- A push rod closes a motorized claw by pushing on this post, which stands across the lower finger.
- Datum: the finger's middle plane. Two 2.5 mm side plates have their inner faces at ±16.55 mm. Both have a 12.7 mm hole on the post's axis, ringed by 3.6 mm holes at ±6.92 mm both ways. 6-32 screws, 7.9 mm long, are to hand.
- The rod's ball joint lies outside the far plate, centred 33 mm from the datum. Its ball is 9.5 mm wide with a 6.35 mm bore, and a 1/4-20 screw 15.9 mm long goes through it.
- Force: 218 N, square to the post, at the ball's centre.
- The near plate is fitted last, and slides on from its own side.
- One is made a year.

The load hangs outside the far plate, so the post is fixed there and only steadied by the near one. It is turned from 6061. A 25.4 mm flange, 5.5 mm thick, sits against the far plate's inner face and takes four screws, which reach 5.4 mm into it. At the near end, a 12.5 mm pilot slips into the hole as that plate goes on.

The far end passes through its plate at 12.5 mm diameter and narrows to 9.5 mm at the ball's face, 28.25 mm from the middle. A 1/4-20 thread, 8.5 mm deep, takes the 6.4 mm of screw that the ball leaves.

At the flange's face the moment is 218 × 16.45 mm = 3.6 N m. On the solid 12.5 mm section there, that is 19 MPa. The 15 mm shank has little to carry, so an 8 mm hole, 30 mm deep, takes out about 4 g.

CAD program (CadQuery, mm):

```python
"""Rod post. Stands in the first large holes of the lower finger's middle plates, is screwed to the far one, and takes the push rod's pin"""

import math
import cadquery as cq

WIDTH = 38.1
SHEET = 2.5
HUB_R = 9.78  # 0.770 in hub pattern
HUB_SQ = HUB_R * math.sqrt(0.5)
NO6 = 3.5
QUARTER = 6.35
UNC_PITCH = 1.27
UNC_DRILL = 5.1
LEAD_IN = 0.4
ROOT_GAP = WIDTH
MID_GAP = ROOT_GAP - 2 * SHEET
PILOT_D = 12.5
Y_ROD = (24, 33)  # from the finger's middle plane to the balls at the push rod's two ends; the second is at this post, clear of the plates
BALL_W = 9.5
PIN_FACE = Y_ROD[1] - BALL_W / 2
PIN_TAP = 8.5
POST_D, POST_FLANGE, POST_NOSE, POST_RECESS = 15, (25.4, 5.5), (9.5, 2), (8, 30)

r, pilot, nose, shoulder, flange = POST_D / 2, PILOT_D / 2, POST_NOSE[0] / 2, MID_GAP / 2, POST_FLANGE[0] / 2
near, back, neck = -shoulder - SHEET, shoulder - POST_FLANGE[1], PIN_FACE - POST_NOSE[1]

post = (
    cq.Workplane("XZ")
    .polyline([(0, near), (pilot - LEAD_IN, near), (pilot, near + LEAD_IN), (pilot, -shoulder), (r, -shoulder), (r, back), (flange, back), (flange, shoulder), (pilot, shoulder),
               (pilot, neck), (nose, PIN_FACE), (0, PIN_FACE)])
    .close()
    .revolve(360, (0, 0, 0), (0, 1, 0))
)
post = post.faces(">Z").workplane(origin=(0, 0, 0)).hole(QUARTER, PIN_TAP)
post = post.faces(">Z").workplane(origin=(0, 0, 0)).hole(UNC_DRILL, PIN_TAP + 2 * UNC_PITCH)
post = post.faces("<Z").workplane(origin=(0, 0, 0)).hole(*POST_RECESS)
post = (
    post.copyWorkplane(cq.Workplane("XY", origin=(0, 0, shoulder)))
    .rarray(2 * HUB_SQ, 2 * HUB_SQ, 2, 2)
    .hole(NO6, POST_FLANGE[1])
)

result = post
```
